A reducer bends a robot's wrist. Its case has to be tied to the tilting hand, and its back closed, by one round piece. That piece therefore passes on the whole bend torque: 951 N·m rated, 2,300 at peak.

Set u = 0 at the common face of hand and reducer flange, u outward.

- Hand: ring of Ø260 outside, sixteen M8 threads on Ø240, the first at 11.25°. Also on Ø240, at 180° (the side away from the tool), a reamed hole of Ø6: a pin pushed through it from outside sets the wrist's zero, with the round piece in place.
- Reducer: case Ø176 up to u = 30 with an O-ring at u = 7; twelve M8 threads in its flange on Ø198, the first at 15°. The part inside the case turns and also ends at u = 30.

The space behind is filled with grease, which must be drained now and then without taking the piece off. It must also come off without levers. Weight counts, as it sits at the arm's end, and so does a smooth outside for wiping. We make 150 robots a year, one on each.

The torque has to cross two screw circles. On aluminium I tighten M8 to 25 N·m, about 15 kN each. With friction of 0.15, the twelve on Ø198 hold 12 × 15,000 × 0.15 × 0.099 = 2,700 N·m, above the peak; the sixteen on Ø240 hold more.

A shallow bowl in A356, sand-cast over a core and turned, joins both circles. Its flange is Ø260 × 14. A cone rises to a closed end 8 thick at u = 58. The inner screws sit in counterbores that leave 25 mm under their heads; these twelve pockets break the smooth outside and need wiping out.

The bore of Ø176.08 centres on the case and is chamfered at the mouth to spare the O-ring. Behind it, 20 mm stay free for grease. An M5 drain starts on a small spot face in the cone. Two M8 threads in the flange, at 90° and 270°, jack the cover off. At 180° a plain hole of Ø8 lets the zeroing pin through; from a thread there, a jack screw would crush the mouth of the pin's Ø6 hole. The cover is tumbled and painted.

One hazard stands: with either screw circle undone, the bend motor's brake no longer holds the hand, which can swing down. Before these screws are loosened, the tool must come off and the hand be propped; the service instructions must say so.

The model, in FreeCAD:

```python
"""Bend cover. Its axis is Y: u = 0 lies at y = -120, and u runs toward -Y. Angles run from +X, the tool's side, toward +Z."""

import math
import FreeCAD as App
import Part
from FreeCAD import Vector

Y = Vector(0, 1, 0)
CLEARANCE = {3: 3.4, 4: 4.5, 5: 5.5, 6: 6.6, 8: 9, 10: 11, 12: 13.5, 16: 17.5}
COUNTERBORE = {5: 10, 6: 11, 8: 15, 10: 18, 12: 20}
LEAD_IN = 1.5
SEAT_PLAY = 0.04


def polar(r, angle):
    return r * math.cos(math.radians(angle)), r * math.sin(math.radians(angle))


def circle_of(count, d, start=0):
    return [polar(d / 2, start + 360 * k / count) for k in range(count)]


def drill(face, level, spots, d, depth, sunk=None):
    """Cutters for like holes in a face that looks along `face`. Spots are x and z at that level; sunk is a counterbore's diameter and depth."""
    cutters = []
    for x, z in spots:
        mouth = Vector(x, level, z)
        cutters.append(Part.makeCylinder(d / 2, depth, mouth, -face))
        if sunk:
            cutters.append(Part.makeCylinder(sunk[0] / 2, sunk[1], mouth, -face))
    return cutters


def radial(level, r, angle, d, depth):
    """A hole that runs toward the axis."""
    x, z = polar(1, angle)
    return drill(Vector(x, 0, z), level, [polar(r, angle)], d, depth)


def passing(face, level, spots, size, depth, sunk):
    return drill(face, level, spots, CLEARANCE[size], depth, (COUNTERBORE[size], sunk))


# A cycloidal reducer; depths count back from its output face.
REDUCER_5 = {"pilot_d": 176, "flange": (38, 58), "case_spots": circle_of(12, 198, 15)}
REDUCER_5_Y = -62
CASE_SEAT = REDUCER_5["pilot_d"] / 2 + SEAT_PLAY
BEND_RING_R, BEND_COVER_Y, BEND_COVER_SCREWS = 130, (REDUCER_5_Y - REDUCER_5["flange"][1], -178), circle_of(16, 240, 11.25)
BEND_DRAIN_Y, BEND_DRAIN_R = -162, 95  # the spot face in the cover's cone on which its drain starts
BEND_COVER_HOLES = {
    "rim": passing(-Y, BEND_COVER_Y[0] - 14, BEND_COVER_SCREWS, 8, 14, sunk=4),
    "reducer": passing(-Y, BEND_COVER_Y[1] - 1, REDUCER_5["case_spots"], 8, 59, sunk=34),
    "jacking": drill(-Y, BEND_COVER_Y[0] - 14, circle_of(2, 240, 90), 8, 14),
    "zeroing pin": drill(-Y, BEND_COVER_Y[0] - 14, [polar(120, 180)], 8, 14),  # plain, so that no jack screw finds hold over the hand's reamed hole
    "drain seat": radial(BEND_DRAIN_Y, BEND_DRAIN_R + 6, 180, 10, 6),
    "drain": radial(BEND_DRAIN_Y, BEND_DRAIN_R, 180, 5, 18),
}
BEND_COVER_OUTSIDE = [(BEND_RING_R, BEND_COVER_Y[0]), (BEND_RING_R, -132), (BEND_RING_R - 2, -134), (111, -134), (90, BEND_COVER_Y[1]), (0, BEND_COVER_Y[1])]
BEND_COVER_INSIDE = [(0, -170), (78, -170), (78, -152), (CASE_SEAT, -152), (CASE_SEAT, BEND_COVER_Y[0] - LEAD_IN), (CASE_SEAT + 1, BEND_COVER_Y[0])]


def turned(profile):
    """Revolves (radius, level) corners about the Y axis."""
    points = [Vector(r, level, 0) for r, level in profile]
    face = Part.Face(Part.makePolygon(points + points[:1]))
    return face.revolve(Vector(0, 0, 0), Y, 360)


cover = turned(BEND_COVER_OUTSIDE + BEND_COVER_INSIDE)
foot = [e for e in cover.Edges
        if isinstance(e.Curve, Part.Circle)
        and abs(e.Curve.Radius - 90) < 1e-3
        and abs(e.Curve.Center.y - BEND_COVER_Y[1]) < 1e-3]
cover = cover.makeFillet(6, foot)
cover = cover.cut([cutter for cutters in BEND_COVER_HOLES.values() for cutter in cutters])

result = cover.removeSplitter()
Part.show(result)
```
